Under each motor of a six-rotor drone, a speed controller of 54 x 21 x 9 mm and 26 g is held up against a flat plate, and this pad lies between the two, stuck to both. Measured along the arm from the motor's axis, the controller runs from 34 mm inward to 20 mm outward, leads come down through a round-ended opening of 25.8 x 8.8 mm centred on the axis, and a lamp's foot begins 22.5 mm outward. The pad must cushion the controller against motor vibration outdoors; 720 are needed a year.

A light controller on a vibrating mount needs a soft layer with enough area to stick to. Foam sheet 2 mm thick does this, cut flat with no tooling.

The pad is 21 mm wide, like the controller, and 42 mm long, centred on the motor's axis. Its outer end therefore stops at 21 mm, 1.5 mm short of the lamp's foot. The slot repeats the 25.8 x 8.8 mm lead opening, so no foam edge stands in the leads' way.

That leaves 8.1 mm of foam at each end of the slot and 6.1 mm along each side, a closed ring that stays in one piece when the backing is peeled. Being symmetrical, it can go on either way round. The corners have a 2 mm radius.

The part in FreeCAD (millimetres):

```python
"""Controller pad."""

import FreeCAD as App
import Part
from FreeCAD import Vector

LEAD_SLOT_L = 28
LEAD_SLOT_W = 11
GUARD_PLAY = 0.2
GUARD_WALL = 1
GUARD_BORE = (LEAD_SLOT_L - GUARD_PLAY - 2 * GUARD_WALL, LEAD_SLOT_W - GUARD_PLAY - 2 * GUARD_WALL)
ESC_SIZE = (54, 21, 9)
PAD_T, PAD_L = 2, 42

pad = Part.makeBox(PAD_L, ESC_SIZE[1], PAD_T, Vector(-PAD_L / 2, -ESC_SIZE[1] / 2, 0))
pad = pad.makeFillet(2, [e for e in pad.Edges if e.BoundBox.ZLength > PAD_T / 2])

# Slot with round ends
r = GUARD_BORE[1] / 2
x = GUARD_BORE[0] / 2 - r
slot = Part.Wire([
    Part.LineSegment(Vector(-x, -r, 0), Vector(x, -r, 0)).toShape(),
    Part.Arc(Vector(x, -r, 0), Vector(x + r, 0, 0), Vector(x, r, 0)).toShape(),
    Part.LineSegment(Vector(x, r, 0), Vector(-x, r, 0)).toShape(),
    Part.Arc(Vector(-x, r, 0), Vector(-x - r, 0, 0), Vector(-x, -r, 0)).toShape(),
])
pad = pad.cut(Part.Face(slot).extrude(Vector(0, 0, PAD_T)))

result = pad
Part.show(result)
```
